Three current sensors of 60 g in a motor drive, 4,000 drives a year, are held by this part around three live phase conductors, each 14 mm across, carrying 90 A of alternating current and standing 50 mm apart. With the middle conductor as datum, two cast M4 posts support the part at x ±25, y -32.5 mm; each sensor is 42 x 40 mm, centred on its conductor, and takes M4 screws from the front at ±13 mm beside it and 26 mm below, and a 13 mm cable-tie mount is stuck on at x 76, y -32.5. Live screw heads end 6.9 mm behind the posts' faces, and live metal must keep 5.5 mm from earthed metal.

The sensors weigh only 3 x 60 = 180 g, so flat sheet is enough. I laser cut it from 2 mm galvanised steel, which needs no press tool at 4,000 a year.

Steel closed around one phase would form a ring in which 90 A of alternating current makes flux and heat. Each conductor therefore stands in a slot that is open at the upper edge. The slots are 30 mm wide and leave (30 - 14) / 2 = 8 mm around the live copper. A sensor is 42 mm wide and still rests on 6 mm of steel at each side.

Below the slots a strip 26.5 mm high ties the plate together. It holds the two 4.5 mm post holes and six 5.4 mm holes for pressed-in M4 nuts, so the sensors are screwed on from the front. The plate measures 166 x 61 mm and reaches just past the tie mount on the right. It stays flat, which preserves the 6.9 mm to the live heads behind.

The model, in FreeCAD:

```python
"""Sensor plate. The middle conductor stands at x 40, y 246.5, and the rear face, on the posts, is z = 0."""

import FreeCAD as App
import Part
from FreeCAD import Vector

CLEAR = {3: 3.4, 4: 4.5, 5: 5.5, 6: 6.6}  # clearance holes
CLINCH = {4: (5.4, 7.9, 2), 5: (6.4, 8.7, 2), 6: (8.7, 11, 4)}  # clinch nuts: hole, body, height
MOTOR_X = 40
MODULE_Y = 325
PHASE_PITCH = 50
IGBT_ROWS = 137
PHASES = [k * PHASE_PITCH for k in (-1, 0, 1)]
AC_Y = MODULE_Y - IGBT_ROWS / 2
BRIDGE_REACH = 10
OUTPUT_Y = AC_Y - BRIDGE_REACH
PLATE_T = 2
SENSOR_PLATE = (-42, 124, 205, 266)
SENSOR_POSTS = [(MOTOR_X + s * PHASE_PITCH / 2, 214) for s in (-1, 1)]
SENSOR_SLOT = 30
SENSOR_HOLES = [(s * 13, -26) for s in (-1, 1)]


def shifted(points, by):
    return [(x + by[0], y + by[1]) for x, y in points]


def discs(points, diameter):
    """Cylinders that reach 1 mm past both faces of the plate."""
    return [Part.makeCylinder(diameter / 2, PLATE_T + 2, Vector(x, y, -1)) for x, y in points]


def slot(x, y):
    """Cutter with a round end about x, y that runs out over the plate's +y edge."""
    r = SENSOR_SLOT / 2
    left, right = Vector(x - r, y, -1), Vector(x + r, y, -1)
    end = Vector(0, SENSOR_SLOT, 0)
    arc = Part.Arc(left, Vector(x, y - r, -1), right).toShape()
    sides = Part.makePolygon([right, right + end, left + end, left])
    return Part.Face(Part.Wire([arc] + sides.Edges)).extrude(Vector(0, 0, PLATE_T + 2))


SENSOR_SCREWS = [p for x in PHASES for p in shifted(SENSOR_HOLES, (MOTOR_X + x, OUTPUT_Y))]

x0, x1, y0, y1 = SENSOR_PLATE
plate = Part.makeBox(x1 - x0, y1 - y0, PLATE_T, Vector(x0, y0, 0))
plate = plate.makeFillet(3, [e for e in plate.Edges if e.BoundBox.ZLength > PLATE_T / 2])

# open, so that no steel closes round a phase
cutters = [slot(MOTOR_X + x, OUTPUT_Y) for x in PHASES]
cutters += discs(SENSOR_POSTS, CLEAR[4])
cutters += discs(SENSOR_SCREWS, CLINCH[4][0])

result = plate.cut(cutters)
Part.show(result)
```
